Atmosphere bows the flat walls of our gate-valve housing inward, while the gate's rubber seal passes only 0.8 mm from one of them. Design the stiffener that lies across the outside of each wall; we need 2,000 a year, two to a valve.

The wall is 304 sheet, 142 mm wide, on rails with inner faces 128 mm apart. The stiffener supports about 74 mm of the wall's length, so it carries 0.1 MPa × 74 = 7.4 N/mm.

Along the housing, measured from the bore axis, a branch tube ends at 141.3 mm. Two lengthwise ribs, 20 mm high and 5 mm wide, start at 153.5 mm, centred 55.5 mm either side of the middle, and should butt against your part. Outward there is 21 mm between the wall and the plane of the pipe connection.

The outside is in room air, with bakes at 200 °C.

What counts here is stiffness, so the bar stands on edge: 20 mm high, 8 mm thick and 142 mm long. It spans the full wall and rests over both rails.

Taken as simply supported over 128 mm, it bends by 5 × 7.4 × 128⁴ / (384 × 200,000 × 5,333) = 0.024 mm, small beside the seal's 0.8 mm. The stress is 7.4 × 128² / 8 / 533 = 28 MPa.

The height matches the lengthwise ribs and stays 1 mm behind the connection plane. With one face at 153.5 mm to meet those ribs, the 8 mm thickness leaves about 4 mm to the branch tube for the welds.

It is laser-cut from 8 mm plate in 304, which welds to the wall. The two outer corners have 2 mm bevels. The shape is symmetrical, so the same piece fits both walls.

The part in FreeCAD (millimetres):

```python
"""Cross rib.

x counts from the housing's middle plane, 14 mm inside the wall's outer face; y runs across the wall.
z runs along the housing, away from the bore; z = 0 is the face toward the branch tube, 145.5 mm from the bore axis.
"""

import FreeCAD as App
import Part
from FreeCAD import Vector

SEAT_Y = 11
WALL = 3
WALL_Y = SEAT_Y + WALL
CROSS_T = 8
CROSS_W = 142
CROSS_BEVEL = 2
RIB_Y = 34


def bar_outline(side):
    """A bar across the front (-1) or rear (1) wall."""
    y = CROSS_W / 2
    points = [
        Vector(side * WALL_Y, -y, 0),
        Vector(side * (RIB_Y - CROSS_BEVEL), -y, 0),
        Vector(side * RIB_Y, -y + CROSS_BEVEL, 0),
        Vector(side * RIB_Y, y - CROSS_BEVEL, 0),
        Vector(side * (RIB_Y - CROSS_BEVEL), y, 0),
        Vector(side * WALL_Y, y, 0),
    ]
    return Part.Face(Part.makePolygon(points + points[:1]))


result = bar_outline(1).extrude(Vector(0, 0, CROSS_T))
Part.show(result)
```
